Each foot of a toy robot rolls on two rubber-tyred wheels, one at either end of an axle; design the wheel without its tyre.

With Z outward along the axle, in mm:
1. The gearbox's bearing boss ends at Z −0.3 and must not be rubbed.
2. The steel axle is 2.0 across, plain, and ends at Z 4.6. The wheel's place must come right without a gauge.
3. The tyre is 23 outside, 18.6 inside when relaxed, and lies between Z 0.9 and 4.5. It may neither creep round nor slide toward the gearbox.
4. A wheel may have to pass the axle's whole 100 mN m, and carries 18 N when a child presses on the middle of the toy's head with 110 N.

Volume: 400,000 a year.

A blind bore does the gauge's work: the wheel is pressed on until the axle's end meets the floor, 4.6 mm deep, and its inner face then stands 0.3 mm off the gearbox. The bore is 1.95 mm, so it grips the 2.0 mm axle with about 36 MPa when new. Over 4.1 mm of contact, at a friction of 0.15, that holds 140 mN m; once creep has halved the pressure, 70 mN m is left, 30 short of the need. The axle's designer is therefore asked for a straight knurl of 16 ridges on both ends, 2.05 to 2.10 mm across from Z 0.5 to 4.2, which still passes through the gearbox's 2.15 mm bearings. The ridges reach at least 0.05 mm into the wall of the bore. Even if the hub gives and they bite only 0.03 mm deep, they bear on 16 × 0.03 × 3.7 = 1.78 mm² of acetal, which at 60 MPa and a radius of 1 mm carries 107 mN m before friction adds its share. The axle still lacks this knurl; until it has it, the wheel misses the 100 mN m of need 4 and must not be made.

The rim is 19 mm across and stretches the tyre by 0.2 mm on the radius. A flange of 21 mm keeps the tyre off the gearbox. Eight half-round ribs on the rim lie in grooves of the tyre, so that torque doesn't rest on friction alone.

Between rim and hub there is only a 1.4 mm web, which saves acetal and cools quickly. The hub is 5.6 mm long, a little more than the rim's width, to leave 1 mm behind the bore. Acetal is tough enough for the press fit. Rim and hub form in one mould half, and the flange marks the parting.

The model, in build123d:

```python
"""Wheel. Z = 0 faces the gearbox. The tyre lies against the flange."""

import math
from build123d import *

RIB = 1.2
BOSS_DRAFT = 0.6
LEAD = 0.3
PIN_D = 2
PIN_PRESS = 0.05
WHEEL_D, TYRE_T, TYRE_GRIP, WHEEL_W, WHEEL_FROM, WHEEL_HUB_L = 23, 2, 0.2, 4.5, 7.4, 5.6
WHEEL_FLANGE_T = 0.9
WHEEL_WEB = 1.4
WHEEL_HUB_R = 2.2
TYRE_KEYS = 8
TYRE_KEY_R = 0.6
AXLE_L = 24


def tan(angle):
    return math.tan(math.radians(angle))


def polar(radius, angle, centre=(0, 0)):
    return centre[0] + radius * math.cos(math.radians(angle)), centre[1] + radius * math.sin(math.radians(angle))


def outline(corners, z=0, grow=0):
    """A face at height z through corners (x, y) or (x, y, radius), set out by grow."""
    spots = [Vector(c[0], c[1], z) for c in corners]
    hand = math.copysign(1, sum(a.cross(b).Z for a, b in zip(spots, spots[1:] + spots[:1])))
    bends = []
    for k, here in enumerate(spots):
        before, after = (here - spots[k - 1]).normalized(), (spots[(k + 1) % len(spots)] - here).normalized()
        turn = hand * math.atan2(before.cross(after).Z, before.dot(after))
        out = (before + after).cross(Vector(0, 0, hand)).normalized()
        here += out * grow / math.cos(turn / 2)
        if len(corners[k]) > 2 and corners[k][2]:
            radius = math.copysign(max(corners[k][2] + grow * math.copysign(1, turn), 0.1), turn)
            leg = radius * math.tan(turn / 2)
            bends.append((here - before * leg, here - out * radius * (1 / math.cos(turn / 2) - 1), here + after * leg))
        else:
            bends.append((here,))
    edges = []
    for last, bend in zip(bends[-1:] + bends, bends):
        edges += [Edge.make_line(last[-1], bend[0])] + ([Edge.make_three_point_arc(*bend)] if len(bend) > 1 else [])
    return Face(Wire(edges))


def turned(profile, at=(0, 0)):
    """A profile (radius, z) revolved about the upright through at."""
    with BuildPart() as solid:
        revolve(Plane.XZ * outline(profile), Axis.Z)
    return solid.part.moved(Pos(*at))


def post(d, at, tip, root, lead=0, draft=BOSS_DRAFT):
    """A round boss, peg or core pin: d across at its tip, with a lead-in, and thicker toward its root."""
    way, r = math.copysign(lead, root - tip), d / 2
    return turned([(0, tip), *([(r - lead, tip)] if lead else []), (r, tip + way), (r + abs(root - tip) * tan(draft), root), (0, root)], at)


def bore(d, at, mouth, floor, lead=LEAD, draft=0):
    """The room of a hole that is d across behind the lead-in at its mouth, and narrows by the draft."""
    way, r = math.copysign(1, floor - mouth), d / 2
    chamfered = [(r + lead + 0.1, mouth - 0.1 * way), (r, mouth + lead * way)] if lead else [(r, mouth - 0.1 * way)]
    return turned([(0, mouth - 0.1 * way), *chamfered, (r - abs(floor - mouth) * tan(draft), floor), (0, floor)], at)


def tyre_keys(top):
    """Half-round ribs on the wheel's rim, which lie in grooves of the tyre."""
    return [post(2 * TYRE_KEY_R, polar(WHEEL_D / 2 - TYRE_T - TYRE_GRIP, 360 * (k + 0.5) / TYRE_KEYS), top, WHEEL_FLANGE_T / 2, draft=0) for k in range(TYRE_KEYS)]


rim = WHEEL_D / 2 - TYRE_T
with BuildPart() as wheel:
    add(turned([(0, 0), (rim + 1, 0), (rim + 1, WHEEL_FLANGE_T), (rim, WHEEL_FLANGE_T), (rim, WHEEL_W - LEAD), (rim - LEAD, WHEEL_W),
                (rim - RIB, WHEEL_W), (rim - RIB - 0.1, WHEEL_WEB), (WHEEL_HUB_R + 0.1, WHEEL_WEB), (WHEEL_HUB_R, WHEEL_HUB_L), (0, WHEEL_HUB_L)]))
    add(tyre_keys(WHEEL_W - 1))
    add(bore(PIN_D - PIN_PRESS, (0, 0), 0, AXLE_L / 2 - WHEEL_FROM), mode=Mode.SUBTRACT)

result = wheel.part
```
